Two USB-C ports in a drone's top cover must stay dry when not in use. Design the closure; one part serves both ports, so 40,000 a year.

From the centre of a port, on the cover's outer face:
- opening 13.4 × 7.4 mm, corner radius 1.5 mm, the long side across the aircraft;
- cover 2 mm thick, with the socket's face directly under it;
- a 2.5 mm hole 15 mm to the rear, for keeping the closure on the aircraft;
- the next port's centre is 22 mm to the side;
- 8 mm of free height above, up to a display dummy that is unscrewed before a port is opened.

It is opened with a gloved finger, in rain and sun, and must not get lost.

A closure that seals by its own squeeze, bends at every use and stays attached suits one piece of moulded silicone.

- The plug is 13.6 × 7.6 mm, so 0.2 mm larger than the opening each way. It reaches 1.8 mm down and stops 0.2 mm short of the socket.
- A plain plug wouldn't seal reliably: its squeeze is only 0.1 mm a side, and moulded silicone of this size varies by about ±0.2 mm in length and width, so the smallest plug would have none. So a bead runs all round at half its depth, 0.8 mm wide and 0.3 mm proud. That makes 14.2 × 8.2 mm over the bead, and leaves the smallest plug 0.3 mm of squeeze a side. The bead slopes both ways, so that it passes the opening's edge going in and coming out.
- A 19 × 12 mm flange covers the edge and leaves 3 mm to the neighbouring cover.
- At the front an 8 mm wide tab rises to 2.4 mm and overhangs the flange by 4 mm, so that a gloved fingertip can catch it. It stays well within the 8 mm of height.
- The tether is only 0.8 mm thick, so it bends easily.
- Its stud is 2.7 mm thick in the 2.5 mm hole. A 3.4 mm barb below the cover keeps it there, and its taper leads it in.

CAD program (build123d, mm):

```python
"""Port cover. A plug with a raised tab for the finger, on a tether whose barbed stud stays in the top cover."""

from build123d import *

WALL = 2
PORT = (13.4, 7.4)
TETHER = 15
Z = Vector(0, 0, 1)


def rounded(points, radii, inset=0):
    """A polygon with rounded corners, shrunk all round by inset."""
    radii = radii if isinstance(radii, (list, tuple)) else [radii] * len(points)
    turning = sum(a[0] * b[1] - a[1] * b[0] for a, b in zip(points, [*points[1:], points[0]]))
    with BuildSketch(mode=Mode.PRIVATE) as outline:
        Polygon(*(points if turning > 0 else points[::-1]), align=None)
        for point, radius in zip(points, radii):
            if radius:
                fillet(outline.vertices().sort_by_distance((*point, 0))[0], radius)
        if inset:
            offset(amount=-inset)
    return outline.sketch


def oblong(x0, x1, y0, y1, radius=0):
    return rounded([(x0, y0), (x1, y0), (x1, y1), (x0, y1)], radius)


def block(sketch, start, end, draft=0, plane=Plane.XY, mode=Mode.ADD, edge=0):
    """The sketch extruded from start to end along the plane's normal, narrowing by the draft; edge rounds the far rim."""
    way = Axis((0, 0, 0), (0, 0, end - start))
    solid = extrude(sketch, abs(end - start), way.direction, mode=Mode.PRIVATE).solid()
    if draft:
        solid = solid.draft(solid.faces().sort_by(way)[1:-1], Plane((0, 0, 0), z_dir=way.direction), draft)
    if edge:
        solid = solid.fillet(edge, solid.faces().sort_by(way)[-1].edges())
    solid = solid.moved(plane.offset(start).location)
    if mode != Mode.PRIVATE:
        add(solid, mode=mode, clean=False)
    return solid


def turned(profile, at=(0, 0, 0), way=Z, mode=Mode.ADD):
    """A profile of (radius, height) revolved about an axis; at is one place, or a list of them for a pattern."""
    solid = revolve(rounded(profile, 0).face().moved(Plane.XZ.location), Axis.Z, mode=Mode.PRIVATE).solid()
    solids = [solid.moved(Plane(place, z_dir=way).location * Rot(0, 0, 17)) for place in (at if isinstance(at, list) else [at])]
    if mode != Mode.PRIVATE:
        add(solids, mode=mode, clean=False)
    return solids[0]


with BuildPart() as cover:
    block(oblong(-9.5, 9.5, -6, 6, 3), 0, 1.4, 10)
    block(oblong(-PORT[0] / 2 - 0.1, PORT[0] / 2 + 0.1, -PORT[1] / 2 - 0.1, PORT[1] / 2 + 0.1, 1.6), 0, -1.8)
    for end in (-0.5, -1.3):  # the sealing bead, 0.3 proud of the plug, slopes both ways from half depth
        block(oblong(-PORT[0] / 2 - 0.4, PORT[0] / 2 + 0.4, -PORT[1] / 2 - 0.4, PORT[1] / 2 + 0.4, 1.9), -0.9, end, 38)
    block(rounded([(-5, 0.2), (-10, 1.5), (-10, 2.5), (-5, 1.3)], [0, 0.4, 0.4, 0]), -4, 4, plane=Plane.YZ)
    block(oblong(-2.2, 2.2, 4, TETHER + 2.5, 2), 0, 0.8, 10)
    turned([(0, 0), (1.35, 0), (1.35, -WALL), (1.7, -WALL), (0.8, -WALL - 1.5), (0, -WALL - 1.5)], (0, TETHER, 0))

result = cover.part
```
